Design the fitting that holds a drone's landing leg under its arm and lets a bent leg be changed with a hand tool. The origin is on the leg's axis, 0.8 mm below the arm's flat underside, x outward: four M3 threaded inserts with 8 mm heads, 0.8 mm proud, sit at (14, ±8) and (-12, ±9.5), and 10 mm above the underside the arm is 49 mm wide at x -23 and 36 mm at x 23. The leg is a 16 mm tube with a notch 3 mm wide and 5.5 mm deep in its top end, toward +x, to stop it turning, and a sensor lead with a 7.5 mm plug must pass from the tube into the arm, whose 8 mm hole for it is at (-1, 0). A skid puts 30 N sideways on the foot, 225 mm below the arm; 400 fittings are needed a year, for outdoor use.

A skid puts 30 N x 225 mm = 6.8 N m on the inserts, roughly 200 N on the worst screw. So the fitting spreads over the arm: a 2.5 mm saddle on the four insert heads, with 1.5 mm cheeks rising 10.5 mm beside the arm. It is milled from 6061-T6.

Below hangs a collar 23 mm deep, bored 16.1 mm, with a wall of about 2 mm. A 1.5 mm slit and one cross screw close it on the tube. A 1 mm relief under the saddle frees the two jaws, which could not close if they were joined to the plate. Opposite the slit a 3 mm fin braces the collar.

A press-fit hole 6.4 mm from the axis takes a 3 mm pin for the leg's notch. An 8 mm hole lets the sensor's plug through.

The model, in OpenSCAD:

```openscad
/* Leg socket. Its origin is on the leg's axis, in the saddle's top, 0.8 mm below the arm's underside; x points outward. */

$fn = 96;

LEG_U = 175;
GROMMET_HOLE = 8;
M3_CLEAR = 3.4;
CUTTER_R = 4;  // inside corners of milled pieces
SADDLE_U = [152, 198];
SADDLE_HALF = [25, 18.5];  // the half widths lie between the cheeks
SADDLE_T = 2.5;
CHEEK_H = 10.5;
CHEEK_T = 1.5;
COLLAR_D = 20;
COLLAR_H = 23;
COLLAR_BORE = 16.1;
COLLAR_LEAD = 0.5;
FIN_T = 3;
LUG_REACH = 17.5;
LUG_W = 11;
SLIT = 1.5;
RELIEF = 1;  // the relief frees the jaws from the saddle
SLIT_END = -4;
CLAMP_X = -13.5;  // from the leg's axis
CLAMP_Z = -17;  // from the saddle's top
SOCKET_HOLES = [for (p = [[14, 8], [-12, 9.5]], side = [1, -1]) [p[0], side * p[1]]];  // from the leg's axis
LEG_PIN_X = 6.4;
LEG_LEAD_X = -1;  // way for the sensor's lead and its plug
PIN_D = 3;
PIN_GRIP = 0.03;
eps = 0.01;

module cheeks() {
    inner = SADDLE_U[0] - LEG_U;
    outer = SADDLE_U[1] - LEG_U;
    for (side = [0, 1])
        mirror([0, side])
            polygon([
                [inner, SADDLE_HALF[0]],
                [outer, SADDLE_HALF[1]],
                [outer, SADDLE_HALF[1] + CHEEK_T],
                [inner, SADDLE_HALF[0] + CHEEK_T]
            ]);
}

module hole(d, spot) {
    translate([spot[0], spot[1], -SADDLE_T - eps])
        cylinder(h = SADDLE_T + 2 * eps, d = d);
}

module saddle() {
    difference() {
        translate([0, 0, -SADDLE_T]) {
            linear_extrude(SADDLE_T) hull() cheeks();
            linear_extrude(SADDLE_T + CHEEK_H) cheeks();
        }
        for (spot = SOCKET_HOLES) hole(M3_CLEAR, spot);
        hole(GROMMET_HOLE, [LEG_LEAD_X, 0]);
        hole(PIN_D - PIN_GRIP, [LEG_PIN_X, 0]);
    }
}

module collar_profile() {
    offset(r = -CUTTER_R) offset(delta = CUTTER_R) {
        circle(d = COLLAR_D);
        translate([0, -FIN_T / 2]) square([SADDLE_U[1] - LEG_U, FIN_T]);
        translate([-LUG_REACH, -LUG_W / 2]) square([LUG_REACH, LUG_W]);
    }
}

module collar() {
    difference() {
        translate([0, 0, -SADDLE_T - COLLAR_H]) difference() {
            linear_extrude(COLLAR_H) collar_profile();
            translate([0, 0, -eps]) {
                cylinder(h = COLLAR_H + 2 * eps, d = COLLAR_BORE);
                cylinder(h = COLLAR_LEAD + eps, r1 = COLLAR_BORE / 2 + COLLAR_LEAD + eps, r2 = COLLAR_BORE / 2);
            }
        }
        translate([SLIT_END - COLLAR_H, -COLLAR_D, -SADDLE_T - RELIEF])
            cube([COLLAR_H, 2 * COLLAR_D, RELIEF + eps]);
        translate([CLAMP_X, 0, CLAMP_Z])
            rotate([90, 0, 0])
                cylinder(h = LUG_W + 2 * eps, d = M3_CLEAR, center = true);
    }
}

difference() {
    union() {
        saddle();
        collar();
    }
    translate([SLIT_END - COLLAR_H, -SLIT / 2, -SADDLE_T - 1.5 * COLLAR_H])
        cube([COLLAR_H, SLIT, 3 * COLLAR_H]);
}
```
